One piece must hold a wire feeder's rolls, gears and motor in line. Coordinates: along the wire from mid-feeder, then height above the case's underside.

- Feed roll axles, M6: ±26, 57. Pressure arm pivots, M6: ±10, 102.
- Motor behind, shaft at 0, 46.6: pilot 22, four M4 screws on a 34 mm circle, put in from the front. Gears run 1 mm off the front face.
- Wire guides, from behind: M5 at ±54, 58; M4 at ±4.5, 74.
- Case floor, 3 mm thick: M4 screws at -46 and 50. Front end wall, inner face at -86.5: M4 screws at 28 and 139 high. Each end moulding covers the floor from ±64 outward, up to 11 high.
- Spring cups 13 mm and adjusters 18 mm across stand at ±54, their centres 6 mm off the front face, from 102 up.
- Each roll pair is pressed together with 200 N, 16 mm off the face.

200 a year.

Gear mesh and wire line both depend on hole positions, so all the holes belong in one flat plate. The outline is laser-cut from 6061-T6, the holes are drilled and bored on the mill, and the edge holes are drilled in a jig.

Stress doesn't set the thickness: two pairs bend the plate about its middle with at most 2 × 200 × (16 + 5) = 8,400 N mm, which gives under 7 MPa at 10 mm, even across the pivot holes. Threads do. M6 axles get 9.5 mm of engagement, and an M4 thread in the edge keeps 3 mm of metal on each side.

The motor's screw heads are sunk 4.5 mm, since the gears pass 1 mm from the face.

Cups and adjusters overlap the plate's plane, so its top edge stops at 100 mm at both studs. In front of the front stud a column rises to 146 mm to reach the upper end screw, and clears the adjuster by 5 mm.

The part in OpenSCAD (millimetres):

```openscad
// Drive plate.

$fn = 96;
eps = 0.01;

M4_PITCH = 0.7;
M4_TAP_DRILL = 3.3;
M4_CLEAR = 4.5;
M5_CLEAR = 5.5;

CASE_HALF = 76;
CASE_FLOOR = 3;
END_DEEP = 14;
END_WALL = 3.5;
WIRE_Z = 72;
PLATE_NEAR = -22;  // the drive plate
PLATE_FAR = -12;
PLATE_THICK = PLATE_FAR - PLATE_NEAR;
END_SCREWS = [[-17, 28], [-17, 139]];  // y, z
FLOOR_DRIVE_HOLES = [[-46, -17], [50, -17]];  // x, y
FEED_MODULE = 1;
ROLL_TEETH = 36;
PINION_TEETH = 20;
ROLL_D = 30;
ROLL_X = 26;
ROLL_Z = WIRE_Z - ROLL_D / 2;
PINION_Z = ROLL_Z - sqrt(pow(FEED_MODULE * (ROLL_TEETH + PINION_TEETH) / 2, 2) - pow(ROLL_X, 2));
ARM_PIVOT = [10, 102];
STUD_X = 54;
PLATE_FRONT = -CASE_HALF - END_DEEP + END_WALL;

// corners: x, z, radius
DRIVE_PLATE = [
    [-60, CASE_FLOOR, 2], [62, CASE_FLOOR, 2], [62, 40, 7], [68, 48, 7],
    [68, 100, 6], [46, 100, 5], [46, 114, 5], [-46, 114, 5], [-46, 100, 5],
    [-68, 100, 5], [-68, 146, 3], [PLATE_FRONT, 146, 2], [PLATE_FRONT, 18, 2], [-60, 18, 7]
];

GEARMOTOR_BORE = 22;
GEARMOTOR_LEAD = 0.5;
GEARMOTOR_CIRCLE = 34;
GEARMOTOR_SEAT_D = 7.5;
GEARMOTOR_SEAT_DEPTH = 4.5;

function xy(p) = [p[0], p[1]];
function unit(v) = v / norm(v);

// The points of the arc that rounds the corner p between its neighbours.
function corner(before, p, after, r) =
    let (
        a = unit(before - p),
        b = unit(after - p),
        half = acos(a * b) / 2,
        centre = p + unit(a + b) * r / sin(half),
        start = p + a * r / tan(half) - centre,
        from = atan2(start[1], start[0]),
        sweep = (180 - 2 * half) * sign(cross(b, a)),
        steps = ceil(abs(sweep) * $fn / 360)
    )
    [for (k = [0:steps]) centre + r * [cos(from + sweep * k / steps), sin(from + sweep * k / steps)]];

// An area within corners [x, y, radius].
module outline(points) {
    n = len(points);
    polygon([
        for (i = [0:n - 1])
            each corner(xy(points[(i + n - 1) % n]), xy(points[i]), xy(points[(i + 1) % n]), points[i][2])
    ]);
}

// Looks toward -y; its sketch axes are x and z.
module near(y, x = 0, z = 0) {
    translate([x, y, z]) rotate([90, 0, 0]) children();
}

module both(x, z) {
    for (side = [-1, 1]) translate([side * x, z, 0]) children();
}

// Goes down from the face at z = 0.
module hole(d, depth) {
    translate([0, 0, -depth]) cylinder(d = d, h = depth + eps);
}

module through(d) {
    hole(d, PLATE_THICK + eps);
}

// A blind M4 tap, drawn at its major diameter and drilled three pitches deeper.
module tapped_m4(depth) {
    hole(4, depth);
    hole(M4_TAP_DRILL, depth + 3 * M4_PITCH);
}

module gearmotor_mount() {
    through(GEARMOTOR_BORE);
    translate([0, 0, -GEARMOTOR_LEAD])
        cylinder(r1 = GEARMOTOR_BORE / 2, r2 = GEARMOTOR_BORE / 2 + GEARMOTOR_LEAD + eps, h = GEARMOTOR_LEAD + eps);
    for (angle = [0:90:270])
        rotate([0, 0, angle]) translate([GEARMOTOR_CIRCLE / 2, 0, 0]) {
            hole(GEARMOTOR_SEAT_D, GEARMOTOR_SEAT_DEPTH);
            through(M4_CLEAR);
        }
}

module plate() {
    difference() {
        near(PLATE_FAR) linear_extrude(height = PLATE_THICK) outline(DRIVE_PLATE);

        near(PLATE_NEAR) {
            // axle taps, M6
            both(ROLL_X, ROLL_Z) through(6);
            both(ARM_PIVOT[0], ARM_PIVOT[1]) through(6);
            // guide posts
            both(STUD_X, 58) through(M5_CLEAR);
            // centre guide
            both(4.5, 74) through(M4_CLEAR);
        }
        near(PLATE_NEAR, 0, PINION_Z) gearmotor_mount();

        // foot taps
        for (p = FLOOR_DRIVE_HOLES)
            translate([p[0], p[1], CASE_FLOOR]) rotate([180, 0, 0]) tapped_m4(10);
        // end taps
        for (p = END_SCREWS)
            translate([PLATE_FRONT, p[0], p[1]]) rotate([0, -90, 0]) tapped_m4(10);
    }
}

plate();
```
